Background: six rollers lock a robot tool changer. A cam pushes each one outward through a window in a hardened boss until it wedges behind the lip of a ring on the tool.

Take the roller's own axis and mid-length as datum.

- Window: 11.2 mm high, 23.3 mm long, with full-radius ends. The roller travels 3.3 mm through it, square to its axis.
- Cam: flat face, wedging at 6°
- Ring: flat seat, inclined 35° to the mating face
- A leaf spring, 3.5 mm wide and 0.2 mm thick, curls round the roller's middle with an eye of 8.56 mm inside. It must stay clear of cam, window and ring.
- Worst load 7.8 kN along the changer's axis, from the ring to the window's edge
- Oily dust and coolant mist, five million changes
- 1,800 a year

Contact pressure decides the material. Across a 35° seat, 7.8 kN becomes 7.8 / cos 35° = 9.5 kN. A diameter of 11 mm fills the window with 0.2 mm to spare. The straight part is 12 mm long; the spring's groove and its rounded edges take 4.6 mm of that, so 7.4 mm carries the load at about 2.9 GPa. Only a hardened steel stands that, and the mist asks for stainless, so I list 420, which here stands for 440C at 58 HRC, turned, hardened and ground to form. This pressure needs a load test.

The ends are rounded to follow the window's own ends, which keeps the roller centred without sharp corners. They are cut flat at 22.6 mm overall.

The groove is 8.5 mm across and 4 mm wide. The leaf turns freely in it and lies about 1 mm below the running surface. Radii of 0.3 mm on the groove's edges keep them from digging into cam and ring.

The model, in CadQuery:

```python
"""Roller."""

import math

import cadquery as cq

ROLLER_D = 11
ROLLER_STRAIGHT = 12
ROLLER_L = 22.6
NECK_D, NECK_W, NECK_EDGE = 8.5, 4, 0.3

# radius of the flat where the ball end is cut off
END_R = math.sqrt((ROLLER_D / 2) ** 2 - ((ROLLER_L - ROLLER_STRAIGHT) / 2) ** 2)

# upper half, from the middle of the neck to the flat end
roller = (
    cq.Workplane("XZ")
    .lineTo(NECK_D / 2, 0)
    .lineTo(NECK_D / 2, NECK_W / 2)
    .lineTo(ROLLER_D / 2 - NECK_EDGE, NECK_W / 2)
    .tangentArcPoint((ROLLER_D / 2, NECK_W / 2 + NECK_EDGE), relative=False)
    .lineTo(ROLLER_D / 2, ROLLER_STRAIGHT / 2)
    .tangentArcPoint((END_R, ROLLER_L / 2), relative=False)
    .lineTo(0, ROLLER_L / 2)
    .close()
    .revolve(360, (0, 0, 0), (0, 1, 0))
)

result = roller.mirror("XY", union=True)
```
